- Joins the roll and pitch joints of a small robot's wrist.
- Datum: roll axis is x, with the roll horn's face at x = 0. The pitch axis runs along z at x = 27, with the pitch horn's face at z = 12.5.
- Roll horn: two-arm, 19 x 7, 2 thick, on the −x side, screw holes 7 each side of the axis. M2.5 centre screw with a 4.5 head, driven from +x.
- Forearm: flat front at x = −2. The wrist may lean on it, but mustn't rub when unloaded.
- Pitch servo: case 23 x 12, centred 5.5 toward the forearm from its shaft, flange 32.4 long, holes 28 apart. Flange underside at z = −2.5, case down to z = −18.5. Its lead leaves at the bottom, so it goes in from +z, lead first.
- Room: the hand turns 90 degrees each way. Its plate keeps 20 from the pitch axis. Beside the wrist it stays above z = 12.5, or 10.5 within 12 of the axis.
- Top screw: 2.2 x 6.5 tapping screw, driven into the −y side at x = 7, z = 2.5. It holds no other part.
- Loads: 0.3 N m at each joint. Indoors, to 35 °C; 300 a year.

A shallow tray suits this: the pitch servo drops in from above, and the back wall takes the roll horn. It is printed in PLA, pocket up, so the flange's seat is a clean top face. Support stands only in the horn's pocket.

- The nose is round, 16 mm in radius about the pitch axis, 4 mm inside the hand's sweep.
- The tray's floor is 6.5 mm thick, and the flange screws go 5.5 mm into it. The window is 4 mm wider on one side for the lead.
- The roll horn sits in a 19.4 x 7.4 mm pocket, 1.6 deep, so its arms carry the torque and not only two small screws.
- The same 1.6 mm heel ends 0.4 mm from the forearm and leans on it under load.
- A 5.5 mm counterbore leaves 2 mm of wall under the centre screw's head and 0.5 round it. The screw is turned with an L key inside the tray.
- A small boss inside one side wall has a screw hole.

The part in FreeCAD (millimetres):

```python
"""Wrist housing."""

import FreeCAD as App
import Part
from FreeCAD import Vector

FIT = 0.25
SMALL_PILOT = 1.7
MICRO = dict(  # micro servo: holes 28 apart, M2.5 centre screw
    length=23, width=12, mid=5.5, span=32.4, holes=28, pilot=SMALL_PILOT, bite=6.5,
    under=-15, screw=2.5, hub=7)
HORN_INNER = 7
ARM_HORN_L = 19
HORN_KEY = (ARM_HORN_L + 0.4, MICRO["hub"] + 0.4)
LEAD_GROOVE, LEAD_SHIFT = (1.25, 4.25), 4  # a micro servo goes in to one side, where its lead passes down a groove beside the screw
WRIST_L, WRIST_R, WRIST_NEAR, WRIST_FAR, WRIST_WALL, WRIST_BACK = 27, 16, 5, -9, 2.5, 4.5
PITCH_Z, TOP_SCREW_X = 12.5, 7
TOP_BOSS = (6, 7.5)  # buries the top screw's point
ROLL_SEAT_D, ROLL_SEAT_T = 5.5, 2  # DIN 974 counterbore for the roll horn's M2.5 centre screw, and the wall under its head
WRIST_HEEL = 1.6  # keys the roll horn, and bears on the forearm's front when the hand's weight tips the wrist

X, Y, Z = Vector(1, 0, 0), Vector(0, 1, 0), Vector(0, 0, 1)


def rounded_box(length, width, height, radius, centre):
    """Box with rounded upright edges, standing on the centre of its base."""
    box = Part.makeBox(length, width, height, centre - Vector(length / 2, width / 2, 0))
    upright = [e for e in box.Edges if abs(e.tangentAt(e.FirstParameter).z) > 0.99]
    return box.makeFillet(radius, upright)


def servo_room(servo, depth):
    """Pocket for the flange, window for the case and pilots for the screws."""
    length, width, mid, seat = servo["length"], servo["width"], servo["mid"], servo["under"]
    room_width = width + 2 * FIT + LEAD_SHIFT
    pocket = rounded_box(
        servo["span"] + 1.5 + 2 * FIT, room_width, 25, 2.5, Vector(mid, -LEAD_SHIFT / 2, seat))
    window = rounded_box(
        length + 2 * FIT, room_width, depth, 1, Vector(mid, -LEAD_SHIFT / 2, seat - depth))
    pilots = [
        Part.makeCylinder(
            servo["pilot"] / 2, servo["bite"],
            Vector(mid + side * servo["holes"] / 2, 0, seat - servo["bite"]))
        for side in (-1, 1)
    ]
    groove = Part.makeBox(
        *LEAD_GROOVE, depth,
        Vector(mid - length / 2 - FIT - LEAD_GROOVE[0], -width / 2 - FIT, seat - depth))
    return pocket.multiFuse([window, groove] + pilots)


def round_ended(inset, back, z):
    """Block from z up to the near face, straight at the back and round at the front."""
    r = WRIST_R - inset
    a, b = Vector(back, -r, z), Vector(WRIST_L, -r, z)
    c, d = Vector(WRIST_L, r, z), Vector(back, r, z)
    outline = Part.Wire([
        Part.LineSegment(a, b).toShape(),
        Part.Arc(b, Vector(WRIST_L + r, 0, z), c).toShape(),
        Part.LineSegment(c, d).toShape(),
        Part.LineSegment(d, a).toShape(),
    ])
    return Part.Face(outline).extrude(Z * (WRIST_NEAR - z))


wrist = round_ended(0, -WRIST_HEEL, WRIST_FAR).cut(
    round_ended(WRIST_WALL, WRIST_BACK, PITCH_Z + MICRO["under"])
)
back_top = PITCH_Z - 1
back_wall = Part.Face(Part.makePolygon([
    Vector(-WRIST_HEEL, y, z)
    for y, z in (
        (-WRIST_R, WRIST_NEAR),
        (WRIST_R, WRIST_NEAR),
        (WRIST_R, back_top - 3),
        (WRIST_R - 3, back_top),
        (-WRIST_R + 3, back_top),
        (-WRIST_R, back_top - 3),
        (-WRIST_R, WRIST_NEAR),
    )
])).extrude(X * (WRIST_HEEL + WRIST_BACK))
wrist = wrist.fuse(back_wall).removeSplitter()
room = servo_room(MICRO, -WRIST_FAR)
room.rotate(Vector(0, 0, 0), Z, 180)
room.translate(Vector(WRIST_L, 0, PITCH_Z))
wrist = wrist.cut(room)

# Roll horn, keyed in the back wall
key_r = HORN_KEY[1] / 2
key_y = HORN_KEY[0] / 2 - key_r
a, b = Vector(-WRIST_HEEL, -key_y, -key_r), Vector(-WRIST_HEEL, key_y, -key_r)
c, d = Vector(-WRIST_HEEL, key_y, key_r), Vector(-WRIST_HEEL, -key_y, key_r)
horn_key = Part.Face(Part.Wire([
    Part.LineSegment(a, b).toShape(),
    Part.Arc(b, Vector(-WRIST_HEEL, key_y + key_r, 0), c).toShape(),
    Part.LineSegment(c, d).toShape(),
    Part.Arc(d, Vector(-WRIST_HEEL, -key_y - key_r, 0), a).toShape(),
])).extrude(X * WRIST_HEEL)
screw_hole = Part.makeCylinder(MICRO["screw"] / 2 + 0.2, WRIST_BACK, Vector(0, 0, 0), X)
# The counterbore runs on past the wall and clears the floor for the screw's head
screw_seat = Part.makeCylinder(
    ROLL_SEAT_D / 2, 2 * WRIST_BACK - ROLL_SEAT_T, Vector(ROLL_SEAT_T, 0, 0), X)
wrist = wrist.cut(horn_key).cut(screw_hole).cut(screw_seat)
for y in (-HORN_INNER, HORN_INNER):
    wrist = wrist.cut(Part.makeCylinder(SMALL_PILOT / 2, WRIST_BACK, Vector(0, y, 0), X))

top_boss = Part.makeBox(
    *TOP_BOSS, WRIST_NEAR - WRIST_FAR,
    Vector(TOP_SCREW_X - TOP_BOSS[0] / 2, -WRIST_R, WRIST_FAR))
top_pilot = Part.makeCylinder(
    SMALL_PILOT / 2, TOP_BOSS[1], Vector(TOP_SCREW_X, -WRIST_R, WRIST_NEAR / 2), Y)
wrist = wrist.fuse(top_boss).cut(top_pilot).removeSplitter()

result = wrist
Part.show(result)
```
